Design one half of the rear wall in the body of a seabed mining machine. The two halves meet on the centre plane, and we need two a year. Two slew cylinders work against this wall: their lugs are welded to its front at 260 mm either side of the centre, 2,830 above the ground. One pushes with 2,155 kN while the other pulls with 1,451.

The body's side webs meet the front face from 1,042 to 1,194 out, between a floor at height 1,300 and a roof whose top is at 4,020. A deck joins the front face at 3,200. A 219 mm slurry hose must pass at height 2,210, about 430 from the centre, and hydraulic hoses at height 2,010, 800 out on both sides. The body is flooded with sea water.

The cylinders load this wall square to its face, so thickness counts most. I take 152 mm S355 plate, flame-cut, and weld it to webs, floor and roof. The seam between the two halves is welded through the whole thickness, since they bend as one beam.

The hoses get one opening across both halves, reaching 950 from the centre and from 1,930 to 2,520 in height, with corners of 120. It stays 160 below the lower lugs, so these stand on whole plate.

The strip between opening and deck, 680 high, has a modulus of 680 × 152² / 6 = 2.6 million mm³. Taken alone as a beam between the webs, with one cylinder pushing and the other pulling, it carries about 630 kN·m at the pushing lug, or 240 MPa. The deck and the lugs' width of 490 bring that down. A wall of half the thickness would see four times as much and yield.

There is also a 200 hole near the top.

The model, in FreeCAD:

```python
"""Rear bulkhead, drawn lying flat: x runs out from the centre plane, y is the height above the ground, and z the thickness."""

import FreeCAD as App
import Part
from FreeCAD import Vector

T150 = 152.4
PIVOT_Z = 2660
RING_Z = 1340
BUSH_FLANGE = 14
SHIM, END_PLAY = 6.35, 0.15  # thickness of the slew joint's thrust shim, and the play beside it
GAP = BUSH_FLANGE + SHIM + END_PLAY
BEAM_TOP = PIVOT_Z - RING_Z - GAP
BODY_Y = 1194
ROOF_Z = PIVOT_Z + RING_Z + GAP


# Half of the wall that the slew cylinders push on
wall = Part.makeBox(BODY_Y, ROOF_Z - BEAM_TOP, T150, Vector(0, BEAM_TOP, 0))

opening = Part.makeBox(950, 2520 - 1930, T150, Vector(0, 1930, 0))
corners = [e for e in opening.Edges if e.BoundBox.XMin > 949 and e.BoundBox.ZLength > 1]
opening = opening.makeFillet(120, corners)

hole = Part.makeCylinder(200 / 2, T150, Vector(200, 3560, 0))

result = wall.cut(opening).cut(hole)
Part.show(result)
```
